In a sealed robot hull, a tray of motor drives hangs below the deck plate on two of these. They are also the main way out for the drives' heat.

- The tray's top face is 70 mm below the deck's underside.
- Deck and tray each have two holes for M4 screws per post, 32 mm apart along the hull. The deck's are countersunk from above; the tray's screws come from below.
- The hole line is 84 mm from the hull's middle. A service opening ends at 72 mm, and the hull wall stands at 93 mm at tray level.
- No more than 1 K of temperature drop per watt through one post.
- The robot climbs stairs, so the tray must not swing.
- 120 a year.

Heat sets the section here, since the weight of a few boards is small. A plain block of 6061-T6, 10 × 68 mm and 70 mm high, has 680 mm² of metal. With a conductivity of about 167 W/mK the drop is 0.070 / (167 × 0.00068) = 0.6 K per watt.

The 68 mm length also gives each end a broad face on deck and tray, which resists swinging along the hull. At 10 mm thick the post spans 79 to 89 mm from the hull's middle, clear of both the service opening and the wall, and leaves 3 mm of metal beside each M4 thread.

Each end has two blind threads 11 mm deep, so the tray comes off from below while the posts stay on the deck. The shape is milled from plate and needs only a drilling jig for its ends.

The model, in OpenSCAD:

```openscad
// Tray post. Hangs the tray under the deck plate and leads its heat there

$fn = 96;

TAP_DEPTH = 11;  // M4
TRAY_POST_SCREWS = [[0, -16], [0, 16]];
TRAY_DROP = 70;
eps = 0.01;

// Blind threads that enter at a face and run the given way (1 or -1) along z.
module tapped(points, m, face, way, depth = TAP_DEPTH) {
    for (at = points)
        translate([at[0], at[1], way > 0 ? face - eps : face - depth])
            cylinder(d = m, h = depth + eps);
}

difference() {
    translate([-5, -34, 0])
        cube([10, 68, TRAY_DROP]);
    tapped(TRAY_POST_SCREWS, 4, 0, 1);
    tapped(TRAY_POST_SCREWS, 4, TRAY_DROP, -1);
}
```
